The upper run of a rubber track hangs free over more than a metre. It needs something to rest and slide on, in both directions of travel, that can be replaced when worn.

- Two round studs, 35 mm thick and 464 mm apart, cross under the run. Each has an M8 thread in its top, 16 mm deep, on the track's middle line.
- The track's guide teeth come in two rows. Their tips are 14 mm wide, with 28 mm between the rows, and lie 10.3 mm over the studs' tops when the run is straight.
- The run should sag no more than 5 mm, and not rub when taut.
- It weighs about 210 N.
- Upright plates stand 64 mm apart on either side.
- Mud and grit fall in constantly and must find a way out.

Annual quantity: 40.

Gritty rubber sliding on steel wears it, so I use 450 HB wear plate. At 6 mm thick it leaves 4.3 mm under the teeth of a straight run, within the 5 mm allowed. It is 54 mm wide, which carries nearly the full width of both rows and leaves 5 mm to each side plate.

The level part is 524 mm long. Beyond it a 45 mm ramp falls at 20° at each end, so teeth arriving from either side ride up and don't butt against an edge. The inside bend radius is 24 mm, four times the thickness, because plate this hard cracks in a tight bend.

Two 9 mm holes take M8 screws, whose heads stand in the gap between the rows. Two slots, 190 × 16 mm, let mud through along the same gap. With the whole weight at mid-span, the strip sees under 100 MPa beside a slot.

The part in FreeCAD (millimetres):

```python
"""Track skid. A wear strip on both upper studs, with a ramp at each end: the upper run sags onto it, and slides on its guide teeth"""

import FreeCAD as App
import Part
from FreeCAD import Vector

ROLLER_PITCH = 232
FIRST_ROLLER_Y = -380
ROLLER_YS = [FIRST_ROLLER_Y + k * ROLLER_PITCH for k in range(4)]
TIE_YS = [(ROLLER_YS[0] + ROLLER_YS[1]) / 2, (ROLLER_YS[2] + ROLLER_YS[3]) / 2]
SKID_W, SKID_T, SKID_OVERHANG, SKID_RAMP_L, SKID_SLOPE, SKID_BEND_R = 54, 6, 30, 45, 20, 24  # carries the upper run of the track
SKID_SLOT_L = 190
SKID_SLOT_W = 16
SKID_HOLE_Y = (TIE_YS[1] - TIE_YS[0]) / 2
SKID_HALF = SKID_HOLE_Y + SKID_OVERHANG
CLEARANCE = {8: 9, 12: 13.5, 16: 17.5, 24: 26}  # ISO 273
SCREW_D = 8


def skid_middle(half_length):
    """Half of the skid's level part; mud falls through the slot between the two rows of guide teeth."""
    middle = Part.makeBox(half_length, SKID_W, SKID_T, Vector(0, -SKID_W / 2, 0))
    hole = Part.makeCylinder(CLEARANCE[SCREW_D] / 2, SKID_T, Vector(SKID_HOLE_Y, 0, 0))
    straight = SKID_SLOT_L - SKID_SLOT_W
    x0 = SKID_HOLE_Y / 2 - straight / 2
    slot = Part.makeBox(straight, SKID_SLOT_W, SKID_T, Vector(x0, -SKID_SLOT_W / 2, 0))
    slot = slot.multiFuse([
        Part.makeCylinder(SKID_SLOT_W / 2, SKID_T, Vector(x, 0, 0))
        for x in (x0, x0 + straight)
    ]).removeSplitter()
    return middle.cut(hole).cut(slot)


def skid_ramp():
    ramp = Part.makeBox(SKID_RAMP_L, SKID_W, SKID_T, Vector(0, -SKID_W / 2, 0))
    corners = [
        e for e in ramp.Edges
        if e.BoundBox.XMin > SKID_RAMP_L - 0.01 and e.BoundBox.YLength < 0.01
    ]
    return ramp.makeFillet(SKID_T, corners)


bend = Vector(SKID_HALF, 0, -SKID_BEND_R)
middle = skid_middle(SKID_HALF)
end = max(middle.Faces, key=lambda f: f.CenterOfMass.x)
curve = end.revolve(bend, Vector(0, 1, 0), SKID_SLOPE)
ramp = skid_ramp().translated(Vector(SKID_HALF, 0, 0))
ramp.rotate(bend, Vector(0, 1, 0), SKID_SLOPE)
half = middle.fuse(curve).fuse(ramp).removeSplitter()
skid = half.fuse(half.mirror(Vector(0, 0, 0), Vector(1, 0, 0))).removeSplitter()

result = skid
Part.show(result)
```
